Between a servo motor's shaft and its magnets sits this core, which carries the magnets' flux and their torque of up to 6.5 N m at 5,000 rpm. The shaft seat is 32.04 mm across and runs 92 mm rearward from a collar, the datum; 32 arc magnets, each 20 mm long and 3.5 mm thick with an inside radius of 28.5 mm, lie in four rows under a 0.5 mm band, opposite a stator of 66 mm bore that stands from 6 to 86 mm. The finished rotor is balanced by drilling away metal clear of the magnets, and 1,500 cores are needed a year.

The magnets turn with the field, so the flux in the core is nearly steady and solid steel will do; a stack of sheets is not needed. The core is turned from thick C45 tube.

Its outside is 57 mm, to match the magnets. With magnets and band the rotor reaches 65 mm, which leaves an air gap of 0.5 mm. The wall is 12.5 mm thick.

The core is 92 mm long, 12 mm more than the magnets. That gives a 6 mm land at each end to drill for balance. The front land stands 1 mm proud, at 59 mm, and stops the first row of magnets.

The bore is ground to 32 mm. The 0.04 mm of interference presses with about 88 MPa and holds some 1,500 N m at a friction of 0.12, so no key is cut.

The model, in build123d:

```python
"""Rotor core. The magnets' back iron."""

from typing import NamedTuple
from build123d import *

class Ring(NamedTuple):
    bore: float
    outside: float
    width: float

    @property
    def seat(self):
        """The bore that grips it."""
        return self.outside - SEAT


LEAD_IN = 0.5
SEAT = 0.02  # N7 round a bearing's outer ring, P9 beside a key
STATOR_LENGTH = 80
CORE_LAND, CORE_COLLAR = 6, 59  # at both ends, drilled to balance the rotor; the collar stops the first magnets
CORE = Ring(32, 57, STATOR_LENGTH + 2 * CORE_LAND)


def half_section(points):
    """The face to revolve about z, from (diameter, z) corners."""
    with BuildSketch(Plane.XZ, mode=Mode.PRIVATE) as section:
        with BuildLine():
            Polyline([(d / 2, z) for d, z in points], close=True)
        make_face()
    return section.sketch


def stepped(steps, lead=LEAD_IN):
    """(diameter, z) corners along steps of (diameter, z at its end), from z = 0, each outside corner broken by lead."""
    points, sizes, start = [], [0, *(d for d, _ in steps), 0], 0
    for before, (d, end), after in zip(sizes, steps, sizes[2:]):
        rise, fall = min(lead, (d - before) / 2), min(lead, (d - after) / 2)
        points += [(d - 2 * rise, start), (d, start + rise)] if rise > 0 else [(d, start)]
        points += [(d, end - fall), (d - 2 * fall, end)] if fall > 0 else [(d, end)]
        start = end
    return [p for p, last in zip(points, [None, *points]) if p != last]


class Turned(BasePartObject):
    """A body of revolution under an outline of (diameter, z) corners."""

    def __init__(self, points, mode=Mode.ADD):
        section = half_section([(0, points[0][1]), *points, *([(0, points[-1][1])] if points[-1][0] else [])])
        super().__init__(Solid.revolve(section.face(), 360, Axis.Z), mode=mode)


CORE_STEPS = [(CORE_COLLAR, CORE_LAND), (CORE.outside, CORE.width)]
steps = CORE_STEPS
bore = CORE.bore
lead = LEAD_IN

length = steps[-1][1]
with BuildPart() as bush:
    Turned(stepped(steps, lead))
    Turned([(bore + 2 * lead, 0), (bore, lead), (bore, length - lead), (bore + 2 * lead, length)], Mode.SUBTRACT)

result = bush.part
```
